- Two of these hang a bottle-rolling unit on the side of a conveyor beam, 125 mm apart.
- Datum: the underside of the unit's 10 mm base plate, which lies on the block.
- The base plate takes two M6 countersunk screws, 24 mm apart and 12.5 mm out from the beam's face.
- The beam's face has two M6 threads, 24 mm apart and 36 mm below the datum.
- The unit weighs about 10 kg with its motor, which hangs beyond one block. That block carries about 130 N down, 35 mm out from the face; the other is pulled up with about 30 N.
- The unit's soft belt presses the bottles against a sponge pad, and they push the unit outward, 61 mm above the datum. Estimated from the squeeze of the foam, this is about 50 N a bottle. With two bottles in the unit, up to about 110 N of it falls on the block next to the motor.
- The unit comes off as a whole for service, from the outer side.
- 400 a year.

Both joints are at right angles, and a solid block takes them without a weld or a bend. It is sawn from 25 mm thick flat bar of 6061 aluminium, 40 mm wide and 50 mm high, then drilled and tapped.

Two M6 threads in the top, 12 mm deep, hold the base plate. Two 6.6 mm holes go through the 25 mm depth, 36 mm down, so the unit can be unscrewed from outside with the base plate left on. The threads end well above these cross holes.

The height decides the pull on the screws. The block tips about its lower edge, 14 mm below them and 111 mm below the bottles' push: (130 N × 35 mm + 110 N × 111 mm) / 14 mm = 1200 N, or 600 N for each M6 screw. A tightened M6 screw clamps with several kN, so the joint stays shut. A block that ended just under the holes would have far less lever.

The 40 mm width leaves 8 mm from each hole's centre to the side.

The part in CadQuery (millimetres):

```python
"""Mount block."""

import cadquery as cq

SIDES = (-1, 1)
PITCH = {3: 0.5, 4: 0.7, 5: 0.8, 6: 1, 8: 1.25, 10: 1.5, 12: 1.75, 16: 2}
CORE = {3: 2.5, 4: 3.3, 5: 4.2, 6: 5, 8: 6.8, 10: 8.5, 12: 10.2, 16: 14}
CLEAR = {3: 3.4, 4: 4.5, 5: 5.5, 6: 6.6, 8: 9, 12: 13, 16: 17}
LINE_Z = 850
SHELF_Z = LINE_Z + 1
MOUNT_W, MOUNT_D, MOUNT_H, MOUNT_SCREW = 40, 25, 50, 12
MOUNT_SCREW_Z = SHELF_Z - 36


def tapped(size, depth):
    """Blind threads, drilled two pitches deeper."""
    core = CORE[size]
    drill = depth + 2 * PITCH[size]
    return (
        cq.Workplane("XZ")
        .polyline([
            (0, 0),
            (size / 2, 0),
            (size / 2, -depth),
            (core / 2, -depth),
            (core / 2, -drill),
            (0, -drill - 0.3 * core),
        ])
        .close()
        .revolve(360, (0, 0, 0), (0, 1, 0))
    )


part = cq.Workplane("XY", origin=(0, 0, -MOUNT_H)).box(
    MOUNT_W, MOUNT_D, MOUNT_H, centered=(True, True, False)
)
for s in SIDES:
    part = part.cut(tapped(6, 12).translate((s * MOUNT_SCREW, 0, 0)))

result = (
    part.faces("<Y")
    .workplane(origin=(0, 0, MOUNT_SCREW_Z - SHELF_Z))
    .pushPoints([(s * MOUNT_SCREW, 0) for s in SIDES])
    .hole(CLEAR[6])
)
```
